This housing joins a wind turbine's alternator, controller and yaw bearing, and must turn the upwind rotor into the wind unaided. Origin: where the rotor's axis crosses the mast's. x runs aft along the rotor's axis, tilted 4° nose up.

- Alternator cover: meets it at x = -37, 142 mm across; three 10-24 screws on radius 64.5 reach 14 mm in. A 1.5 mm O-ring seals round the stator.
- Stator: 118.1 mm across, rear face at x = -28, clamped outside 112 mm diameter.
- Yaw bearing: 62 × 14, 75 to 89 down the mast.
- Heat sink: 38.6 behind the mast's axis, screws 39 to each side and 17 down.
- Adjuster in the flank: M7 bush 7 mm long, with 1 mm rubber washer, squeezed to 0.8 mm, and 2.5 mm nut. A 5 mm LED shows below.
- 230 N storm thrust at x = -94.
- 70 W of heat to shed.
- IP54, vibration, 3,000 a year.

Housing, boom and fin are one A356 casting, because a bolted tail adds joints that vibration can loosen. The metal also carries the heat out to the wind. It is gravity die cast on a sand core, since the ledges for the heat sink are undercut, then heat treated outside, milled and painted. The wall is 4 mm.

The fin steers. It reaches about 467 mm aft, sweeps down to about 219 mm below the rotor's axis and has a window.

At the mouth, a 118.2 mm register fits over the stator and a shoulder at x = -28 clamps it. The O-ring's groove is 1.2 mm deep, which squeezes the cord 20%.

The yaw seat is 0.04 mm under 62, because warm aluminium grows away from the steel ring.

At the adjuster the wall is thinned to 2.5 mm. With 4 mm, washer, wall and nut would need 7.3 mm of a 7 mm bush.

CAD program (CadQuery, mm):

```python
"""Body."""

import math
import cadquery as cq

TILT = 4  # nose up, which keeps the blade tips off the mast
EDGE = 0.5  # broken edges of turned pieces
DRILL_POINT = 118
DIE_DRAFT = 2
COLLAR_D = 72
YAW_BEARING = (35, 43.6, 62, 14)  # 6007: bore, inner ring, outside, width
YAW_BEARING_Z = -89
YAW_BEARING_TOP = YAW_BEARING_Z + YAW_BEARING[3]
YAW_SEAT_PRESS = 0.04  # keeps the outer ring tight in the warm body
YAW_BORE_CLIP = (65, 2.15, 2, 7.3, 5.5, 8.1)
SEAM_X = -37
SEAM_R = 71
BODY_WALL = 4
BODY_ROWS = [
    (SEAM_X, SEAM_R, -SEAM_R, SEAM_R, SEAM_R, 0),
    (-20, 68, -70.5, 69, 69, 0),
    (0, 59.5, -69.5, 64.5, 64.5, 0),
    (20, 47.5, -68.5, 58, 58, 0),
    (55, 29, -67, 48, 48, 0),
    (90, 18, -61, 39.5, 39.5, 0),
    (130, 14, -47, 30.5, 30.5, 0),
    (170, 17.5, -33, 23.5, 22, 4),
    (205, 24, -27.5, 19, 14, 15),
    (235, 28, -38.5, 16, 8, 30),
    (260, 28.5, -65, 14, 5, 42),
    (295, 22.5, -111, 12, 3.5, 30),
    (330, 12.5, -158, 10, 3.5, 12),
    (355, 5, -191, 8, 3.5, 8),
    (373, -0.5, -209, 6, 3, 8),
    (390, -6, -217, 4, 3, 8),
    (412, -12, -218.5, 3, 3, 8),
    (475, -30, -213.5, 2.5, 2.5, 8),
]
ROOM_END = 215  # the cored hollow ends here
RIM_BACK = -25
CORE_FILLET = 2
WINDOW = [(238, -1, 17), (296, 5, 100), (336, -8, 40), (356, -23, 2), (328, -23, 28), (298, -46, 25),
          (337, -104, 200), (403, -193, 3), (383, -191, 6), (296, -81, 200), (265, -45, 100)]
TRAILING_EDGE = [(376, 20, 0), (376, -4, 3), (370, -12, 4), (378, -19, 6), (468, -207, 9), (460, -220, 0), (490, -220, 0), (490, 20, 0)]
TAIL_HOLE = (458, -205)
TAIL_HOLE_D = 8
DIMPLES = [(409, -205), (424, -194), (425, -206), (440, -193), (441, -201)]
DIMPLE = (1.5, 4.5, 2)  # a shallow cone: radius of its floor, radius so high above that
DIMPLE_FLOOR = 1.3  # from the middle plane
WINDOW_DRAFT = 3
WINDOW_ROUND = 2
TRAILING_CROWN = (10, 8)  # the edge is rounded: it falls back so far, this far to each side
NECK_BOTTOM = -95.5  # upright frame
NECK_TOP = -30
NECK_BLEND = 5
NECK_THROAT = 56
LEDGE_Y = 31  # the two ledges that carry the heat sink
LEDGE_SECTION = (30, 15, 6)  # wide, high, corner radius
LEDGE_LENGTH = 17
LEDGE_PAD = (11, 12, 1.5)  # milled land on each: wide, high, proud
MOUNT_PILOT = (3.7, 14)  # for the thread-forming screws
POT_X = 86
POT_AXIS_Z = -21  # where its axis crosses the middle plane
POT_DIP = 25
POT_SEAT = 33  # inside face, along its axis
POT_PANEL = 2.5
POT_RECESS = [(-7.5, 13, 3), (-7.5, -13, 3), (20, 0, 3)]
POT_PAD_R = 15  # backs the recess's corners
POT_HOLE = 7.3
LED_HOLE = 5.1
REGISTER_D = 118.2  # pilots on the stator
REGISTER_LEAD = 0.3  # a larger one would run under the O-ring
LED_X = 96
LED_SEAT = -53
LED_BOSS_R = 5
SCREW_BOSS = (6, 10)  # behind the rim, for each face screw: radius, long
FACE_SCREWS = 3
FACE_SCREW_R = 64.5
FACE_SCREW_DEPTH = 16  # thread in the body
FACE_TAP_DRILL = (3.8, 18)
ORING_GROOVE = (2, 1.2)  # wide, deep
STATOR_R = 59
STATOR_BACK = -28
SHOULDER_R = 56
BOARD_X = 24
BOARD_T = 1.6
BOARD_BACK = BOARD_X + BOARD_T
SINK_GAP = 9.5
SINK_X = BOARD_BACK + SINK_GAP
SINK_T = 3.5
SINK_BACK = SINK_X + SINK_T
SINK_Z = -17
MOUNT_Y = 39
FACE_SCREW = (4.83, 1.058, 38.1, 7.9, 4.8, 3.97)  # 10-24 x 1-1/2 in
POT_DIR = cq.Vector(0, -math.cos(math.radians(POT_DIP)), -math.sin(math.radians(POT_DIP)))
POT_PLANE = cq.Plane(cq.Vector(POT_X, 0, POT_AXIS_Z) + POT_DIR * POT_SEAT, xDir=(1, 0, 0), normal=POT_DIR)
MOUNTS = [(-MOUNT_Y, SINK_Z), (MOUNT_Y, SINK_Z)]


def upright(part):
    """Turns a part from the upright frame, z up the mast, into the body's own, x aft along the rotor's axis."""
    return part.rotate((0, 0, 0), (0, 1, 0), -TILT)


def at_face_screws(part):
    """Copies of the part at the top screw, one for each face screw."""
    return part.newObject([part.val().rotate(cq.Vector(0, 0, 0), cq.Vector(1, 0, 0), k * 360 / FACE_SCREWS) for k in range(FACE_SCREWS)])


def outline(points):
    """A closed sketch through (u, v) or (u, v, corner radius)."""
    if sum(a[0] * b[1] - a[1] * b[0] for a, b in zip(points, points[1:] + points[:1])) < 0:
        points = points[::-1]
    sketch = cq.Sketch().polygon([p[:2] for p in points + points[:1]])
    for p in points:
        if len(p) > 2 and p[2]:
            sketch = sketch.vertices(cq.selectors.NearestToPointSelector((p[0], p[1], 0))).fillet(p[2]).reset()
    return sketch


def drilled(d, depth):
    """A blind hole along x from x = 0, with the drill's point."""
    point = d / 2 / math.tan(math.radians(DRILL_POINT / 2))
    return (
        cq.Workplane("XY")
        .polyline([(0, 0), (depth + point, 0), (depth, d / 2), (0, d / 2)])
        .close()
        .revolve(360, (0, 0, 0), (1, 0, 0))
    )


def faired(rows, x):
    """The row at x, on smooth curves through the given rows."""
    k = max(0, min(sum(r[0] <= x for r in rows) - 1, len(rows) - 2))

    def slope(j, i):
        a, b, c = rows[min(max(j - 1, 0), len(rows) - 3):][:3]
        p, q = (b[i] - a[i]) / (b[0] - a[0]), (c[i] - b[i]) / (c[0] - b[0])
        return p + (q - p) * (2 * rows[j][0] - a[0] - b[0]) / (c[0] - a[0]) if p and q else 0

    a, b = rows[k], rows[k + 1]
    h = b[0] - a[0]
    t = (x - a[0]) / h
    return [(1 + 2 * t) * (1 - t) ** 2 * a[i] + t * (1 - t) ** 2 * h * slope(k, i) + t * t * (3 - 2 * t) * b[i] + t * t * (t - 1) * h * slope(k + 1, i) for i in range(len(a))]


def stations(start, end, count):
    return [start + (end - start) * k / (count - 1) for k in range(count)]


def body_section(x, top, bottom, r_top, r_bottom, waist):
    """A round top and a round bottom joined by smooth flanks: a circle at the front, a bulb over a thin fin at the tail."""
    step = math.pi / 8
    swell = 3 / (2 + math.cos(step))  # a cubic spline runs inside its poles
    upper, lower = top - r_top, bottom + r_bottom
    poles = []
    for k in range(16):
        a, level = k * step, min(k, 16 - k)
        r, centre = (r_top, upper) if level <= 4 else (r_bottom, upper - waist) if level == 5 else (r_bottom, lower)
        poles.append(cq.Vector(x, swell * r * math.sin(a), centre + swell * r * math.cos(a)))
    points = [(poles[k - 1] + poles[k] * 4 + poles[(k + 1) % 16]) * (1 / 6) for k in range(16)]
    start = (poles[1] - poles[-1]) * 0.5
    edge = cq.Edge.makeSpline(
        points,
        tangents=[start] + [None] * 15,
        periodic=True,
        parameters=[float(k) for k in range(17)],
        scale=False,
    )
    return cq.Wire.assembleEdges([edge])


def room_section(x):
    """The cored hollow, one wall inside the skin."""
    _, top, bottom, r_top, r_bottom, waist = faired(BODY_ROWS, x)
    walls = [BODY_WALL * math.hypot(1, b - a) for a, b in zip(faired(BODY_ROWS, x - 0.5), faired(BODY_ROWS, x + 0.5))]
    side = (walls[1] + walls[2]) / 2
    return body_section(x, top - walls[1], bottom + walls[2], r_top - side, r_bottom - side, waist)


def openings(part):
    """The wires around the openings in the part's largest face, the longest last."""
    face = max(part.faces().vals(), key=lambda f: f.Area())
    return sorted(face.innerWires(), key=lambda w: w.Length())


def body_skin():
    """Bell, boom, fin and neck as one solid, as the die leaves them."""
    reach, (back, side) = faired(BODY_ROWS, ROOM_END)[3], TRAILING_CROWN
    window, trailing = [outline(p).faces().val().outerWire().moved(cq.Plane.XZ().location) for p in (WINDOW, TRAILING_EDGE)]
    wide = window.offset2D(reach * math.tan(math.radians(WINDOW_DRAFT)), "intersection")[0]

    skin = cq.Workplane(obj=cq.Solid.makeLoft([body_section(*faired(BODY_ROWS, x)) for x in stations(SEAM_X, BODY_ROWS[-1][0], 33)]))
    neck = cq.Workplane("XY", origin=(0, 0, NECK_BOTTOM)).circle(COLLAR_D / 2).extrude(NECK_TOP - NECK_BOTTOM)
    skin = (
        skin.union(upright(neck))
        .edges(cq.selectors.BoxSelector((-COLLAR_D, -COLLAR_D, -80), (COLLAR_D, COLLAR_D, -40), boundingbox=True))
        .fillet(NECK_BLEND)
    )
    # The window opens toward both die halves
    skin = skin.cut(cq.Workplane(obj=cq.Solid.makeLoft(
        [wide.moved(cq.Location((0, -reach, 0))), window, wide.moved(cq.Location((0, reach, 0)))], True)))
    skin = skin.newObject([e for w in openings(skin)[-2:] for e in w.Edges()]).fillet(WINDOW_ROUND)
    skin = skin.cut(cq.Workplane(obj=cq.Solid.makeLoft(
        [trailing.moved(cq.Location((-back, -side, 0))), trailing, trailing.moved(cq.Location((-back, side, 0)))])))
    dimple = cq.Solid.makeCone(*DIMPLE)
    dimples = (
        cq.Workplane("XZ", origin=(0, -DIMPLE_FLOOR, 0))
        .pushPoints(DIMPLES)
        .eachpoint(lambda loc: dimple.moved(loc), True)
    )
    return skin.cut(dimples)


def body_room():
    """The sand core: the hollow, less the bosses, ledges and pads that stand in it."""
    (boss, long), deep = SCREW_BOSS, 3 * BODY_WALL
    wide, high, corner = LEDGE_SECTION
    ledges = (
        cq.Workplane("YZ", origin=(SINK_BACK + LEDGE_PAD[2], 0, SINK_Z))
        .placeSketch(cq.Sketch().rarray(2 * LEDGE_Y + wide, 1, 2, 1).rect(wide, high).reset().vertices().fillet(corner).reset())
        .extrude(LEDGE_LENGTH, taper=DIE_DRAFT)
        .faces("|X")
        .edges()
        .fillet(CORE_FILLET)
    )
    led_boss = cq.Workplane("XY", origin=(LED_X, 0, LED_SEAT)).circle(LED_BOSS_R).extrude(-deep)
    room = (
        cq.Workplane(obj=cq.Solid.makeLoft([room_section(x) for x in stations(RIM_BACK, ROOM_END, 16)]))
        .faces("%PLANE")
        .edges()
        .fillet(CORE_FILLET)
        .cut(upright(ledges))
        .cut(led_boss)
    )
    room = room.newObject([e for w in openings(room) for e in w.Edges()]).fillet(CORE_FILLET)
    pads = (
        cq.Workplane("YZ", origin=(SINK_BACK, 0, 0))
        .pushPoints(MOUNTS)
        .slot2D(LEDGE_PAD[1], LEDGE_PAD[0], 90)
        .extrude(LEDGE_PAD[2] + CORE_FILLET)
    )
    screw_boss = (
        cq.Workplane("XZ", origin=(RIM_BACK, 0, FACE_SCREW_R))
        .placeSketch(outline([(0, 0), (0, boss + CORE_FILLET), (CORE_FILLET / 2, boss, CORE_FILLET), (long, boss, 2 * CORE_FILLET), (long, 0)]))
        .revolve(360, (0, 0, 0), (1, 0, 0))
    )
    pot_pad = cq.Solid.makeCone(POT_PAD_R, POT_PAD_R + deep, deep).moved(POT_PLANE.location)
    return room.cut(upright(pads)).cut(at_face_screws(screw_boss)).cut(cq.Workplane(obj=pot_pad))


seat, groove, clip_z = (YAW_BEARING[2] - YAW_SEAT_PRESS) / 2, YAW_BORE_CLIP[0] / 2, YAW_BEARING_Z - YAW_BORE_CLIP[1]
spigot, gland, gland_x = REGISTER_D / 2, STATOR_R + ORING_GROOVE[0], SEAM_X + ORING_GROOVE[1]
body = body_skin().cut(body_room())

# Mouth: O-ring gland, register, and the shoulder that clamps the stator
mouth = (
    cq.Workplane("XY")
    .polyline([(SEAM_X, 0), (SEAM_X, gland), (gland_x, gland), (gland_x, spigot + REGISTER_LEAD), (gland_x + REGISTER_LEAD, spigot),
               (STATOR_BACK, spigot), (STATOR_BACK, SHOULDER_R), (RIM_BACK, SHOULDER_R), (RIM_BACK, 0)])
    .close()
    .revolve(360, (0, 0, 0), (1, 0, 0))
)
body = body.cut(mouth)

# Neck: seat 62 P7 for a 6007 bearing, groove to DIN 472
neck_bore = (
    cq.Workplane("XZ")
    .polyline([(0, NECK_BOTTOM), (seat + EDGE, NECK_BOTTOM), (seat, NECK_BOTTOM + EDGE), (seat, clip_z), (groove, clip_z),
               (groove, YAW_BEARING_Z), (seat, YAW_BEARING_Z), (seat, YAW_BEARING_TOP), (NECK_THROAT / 2, YAW_BEARING_TOP),
               (NECK_THROAT / 2, NECK_TOP), (0, NECK_TOP)])
    .close()
    .revolve(360, (0, 0, 0), (0, 1, 0))
)
body = body.cut(upright(neck_bore))

face_thread = cq.Workplane("YZ", origin=(SEAM_X, 0, FACE_SCREW_R)).circle(FACE_SCREW[0] / 2).extrude(FACE_SCREW_DEPTH)
body = body.cut(at_face_screws(face_thread))
body = body.cut(at_face_screws(drilled(*FACE_TAP_DRILL).translate((SEAM_X, 0, FACE_SCREW_R))))
for y, z in MOUNTS:
    body = body.cut(upright(drilled(*MOUNT_PILOT).translate((SINK_BACK, y, z))))

# Recess and bush hole for the potentiometer
body = body.cut(cq.Workplane(POT_PLANE).workplane(offset=POT_PANEL).placeSketch(outline(POT_RECESS)).extrude(3 * BODY_WALL))
body = body.cut(cq.Workplane(POT_PLANE).circle(POT_HOLE / 2).extrude(POT_PANEL))

body = body.cut(cq.Workplane("XY", origin=(LED_X, 0, LED_SEAT)).circle(LED_HOLE / 2).extrude(-3 * BODY_WALL))
body = body.cut(cq.Workplane("XZ").pushPoints([TAIL_HOLE]).circle(TAIL_HOLE_D / 2).extrude(2 * BODY_WALL, both=True))

result = body
```
